The hub of a wafer-coating tool stands on six legs, and we need its two front ones, 24 a year. Measured from the floor, each reaches from a foot plate at 75 mm to the underside of the hub's top frame at 939.3 mm; a rail 50.8 mm square meets its rear side between 140 and 190.8 mm, a sheet skirt lies on its outer side with M5 screws at 112 and 150 mm (left leg: 150 mm only), 12 mm ahead of the leg's middle, and two glued cable mounts sit on its inner side at 548 and 574 mm. The hub (about 450 kg, 335 mm ahead of the rear legs) and two locks hung on its front (about 230 kg, 1122 mm ahead) load each front leg with (450 x 335 + 230 x 1122) / (2 x 815) = 251 kg, or 2.5 kN.

The leg is a straight post between two plates, so a length of S235 square tube does the job: 50.8 mm wide with a 2.1 mm wall, sawn square to 864.3 mm and welded at both ends. Its section of about 400 mm² carries the 2.5 kN at 6 MPa.

The tube is as wide as the rail that meets it, so their sides lie flush, and its flat outer side takes the skirt without a bracket. The M5 threads are cut straight into the wall. At 0.8 mm pitch they get 2.6 turns, which is enough for a cover that carries only its own weight.

Both holes go through both walls. The skirt lies on the left of one leg and on the right of the other, so this lets one piece serve either side. The leg is powder coated together with the welded stand.

The part in FreeCAD (millimetres):

```python
"""Hub front leg, lying along x: x = 0 is its lower end, 75 mm above the floor, and z points to the rear."""

import FreeCAD as App
import Part
from FreeCAD import Vector

TUBE_L = 50.8
TUBE_WALL = 2.1
TUBE_CORNER = 3
HUB_Z = 952
SKIRT_LEG_SCREWS = [(492, 112), (492, 150)]
LEG_X = (480, -335)
LEG_Z = 75
STAND_PLATE = 12.7


def rounded_bar(length, w, h, r, at):
    """Along x from the corner point at, with its long edges rounded."""
    bar = Part.makeBox(length, w, h, at)
    return bar.makeFillet(r, [e for e in bar.Edges if e.BoundBox.XLength > length / 2])


def box_tube(length, w, h):
    """Along x, with one side on y = 0 and its middle on z = 0."""
    outer = rounded_bar(length, w, h, TUBE_CORNER, Vector(0, 0, -h / 2))
    inner = rounded_bar(length, w - 2 * TUBE_WALL, h - 2 * TUBE_WALL, TUBE_CORNER - TUBE_WALL,
                        Vector(0, TUBE_WALL, TUBE_WALL - h / 2))
    return outer.cut(inner)


part = box_tube(HUB_Z - STAND_PLATE - LEG_Z, TUBE_L, TUBE_L)
for x, z in SKIRT_LEG_SCREWS:
    part = part.cut(Part.makeCylinder(5 / 2, TUBE_L, Vector(z - LEG_Z, 0, LEG_X[0] - x), Vector(0, 1, 0)))

result = part
Part.show(result)
```
